Top and sides of a small electronics box on the end of a vehicle. Datum: the bulkhead's front face, the top of the rail below, and the box's middle.

- Bulkhead, 6.35 mm steel: closes the back.
- Rail, 120 mm deep, flat on top but with its long edges rounded to 8 mm, the rear one against the bulkhead: closes the bottom.
- Cover frame, 414 wide x 132 high x 7.94 thick: stands on the rail with its back 55 mm ahead of the bulkhead, and carries a cover on four M6 screws.
- Inside: a circuit board 120 x 70 on 10 mm standoffs, with its cables.
- A load box hangs 137 mm above the rail. A lamp begins 224 mm to one side.
- Coolant mist and dust, IP54; knocks from hands and tools.
- 200 a year.

Bulkhead, rail and frame already close three faces, so only a roof and two sides are missing. One strip folded twice gives all three, with no seam at the upper corners where water would stand.

It is laser-cut from 3.42 mm S235, which can be welded to the much thicker frame without burning through. Outside it measures 414 x 132 mm, to match the cover frame, so one weld runs along the common edge. That leaves 5 mm under the load box. The 55 mm depth fills the gap between bulkhead and frame exactly.

The inside bend radius is 3.5 mm. Both legs end square and stand on the rail. There are no holes: cables come through the neighbours, and every joint is a continuous weld that can be sealed by paint.

At the rear end of each leg, the rail's rounded edge alone would leave a hole up to 8 mm high and 8 mm wide against the bulkhead, too big for paint, and mist would get in. So before the hood goes on, the welder fills the groove between rail and bulkhead for 20 mm under each leg, and grinds the weld flush with the top of the rail, right into the corner. The groove's section is 8² x (1 - π/4) = 14 mm², little more than a fillet weld with 5 mm legs. The square leg then stands on metal over its whole depth, with 8 mm of filling on each side of it for its own weld.

CAD program (CadQuery, mm):

```python
"""Service hood. The origin is on top of the roof, at the middle of its width and depth: the rail lies at Z = -132, the bulkhead at Y = -27.5.
The groove between them is filled with weld under each leg, and ground flush, before the hood goes on."""

import cadquery as cq

SHEET = 3.42
BEND_R = 3.5  # inside radius
SERVICE_W = 414
SERVICE_H = 132
SERVICE_DEEP = 55

inside = (
    cq.Workplane("XY", origin=(0, 0, -SERVICE_H))
    .box(SERVICE_W - 2 * SHEET, SERVICE_DEEP, SERVICE_H - SHEET, centered=(True, True, False))
    .edges("|Y and >Z")
    .fillet(BEND_R)
)

hood = (
    cq.Workplane("XY", origin=(0, 0, -SERVICE_H))
    .box(SERVICE_W, SERVICE_DEEP, SERVICE_H, centered=(True, True, False))
    .edges("|Y and >Z")
    .fillet(BEND_R + SHEET)
    .cut(inside)
)

result = hood
```
